Needed: the back of a white tabletop display case, five a year. It closes the case and keeps its frame square when a visitor pushes the display with 3 N, 213 mm above the table.

Datum: the middle of the lower edge at table level, seen from the front.

1. The acrylic frame behind which it sits is 300 mm wide and 310 mm high. Each of its four sides has two tabs, 30 mm wide, 5 mm thick and 2 mm long, 200 mm apart about the middle of the side. The panel is cemented on.
2. Two 1.2 mm hanger wires come over the roof's rear edge and turn inward through the panel's plane, at 63.3 mm left and 37 mm right. They reach down to 9.6 mm below the top edge. They are fitted after the panel.
3. A sensor lead passes at 42 mm right and 13 mm up. Its plug measures 8.2 x 4.2 mm. The bought grommet there suits a 10 mm hole in a 2 mm panel.

A flat panel with accurate notches, five times a year, is laser work. I use white acrylic, which cements to the frame. The grommet's groove sets the thickness at 2 mm, and the tabs then end flush with the rear face.

The outline is the full 300 x 310 mm. Eight notches, 5 mm deep and 30.2 mm wide, open to the edges and take the tabs with 0.2 mm of play. All four sides are located at once, so the panel itself squares the frame and no jig is needed.

The wires arrive last. Two slots, 2 mm wide and open at the top edge, let them be laid in from above, where a hole would need threading. They are 10 mm deep, just below the wires' lowest point.

The lead's hole is 10 mm across. The plug's diagonal is 9.2 mm, so it passes before the grommet closes the hole.

The model, in CadQuery:

```python
"""Back panel, seen from the front. The origin is its middle, 155 mm above the datum, and z = 0 is the rear face."""

import cadquery as cq

CASE_W = 300
CASE_H = 310
PANEL_T = 5
BACK_T = 2
TAB_W, TAB_PITCH, TAB_PLAY = 30, 200, 0.2  # tabs locate each panel in the back
SENSOR_HOLE_X, SENSOR_HOLE_Z = 42, 13
WIRE_SLOT_W, WIRE_SLOT_H = 2, 10
LEAD_HOLE_D = 10
WIRE_D, WIRE_BEND_R = 1.2, 2
TUBE_HANGER_X = -64
WIRE_GAP = 0.2
MOTOR_X = 40
MOTOR_PLATE_T = 2
MOTOR_HANGER_X = MOTOR_X - MOTOR_PLATE_T / 2

back = (
    cq.Workplane("XY")
    .rect(CASE_W, CASE_H)
    .extrude(BACK_T)
    .cut(
        cq.Workplane("XY")
        .rarray(TAB_PITCH, CASE_H, 2, 2)
        .rect(TAB_W + TAB_PLAY, 2 * PANEL_T)
        .extrude(BACK_T)
    )
    .cut(
        cq.Workplane("XY")
        .rarray(CASE_W, TAB_PITCH, 2, 2)
        .rect(2 * PANEL_T, TAB_W + TAB_PLAY)
        .extrude(BACK_T)
    )
    # The rear leg of each hanger comes down through a slot
    .cut(
        cq.Workplane("XY")
        .pushPoints([
            (TUBE_HANGER_X + (WIRE_D + WIRE_GAP) / 2, CASE_H / 2),
            (MOTOR_HANGER_X - WIRE_BEND_R, CASE_H / 2),
        ])
        .rect(WIRE_SLOT_W, 2 * WIRE_SLOT_H)
        .extrude(BACK_T)
    )
    .cut(
        cq.Workplane("XY")
        .center(SENSOR_HOLE_X, SENSOR_HOLE_Z - CASE_H / 2)
        .circle(LEAD_HOLE_D / 2)
        .extrude(BACK_T)
    )
)

result = back
```
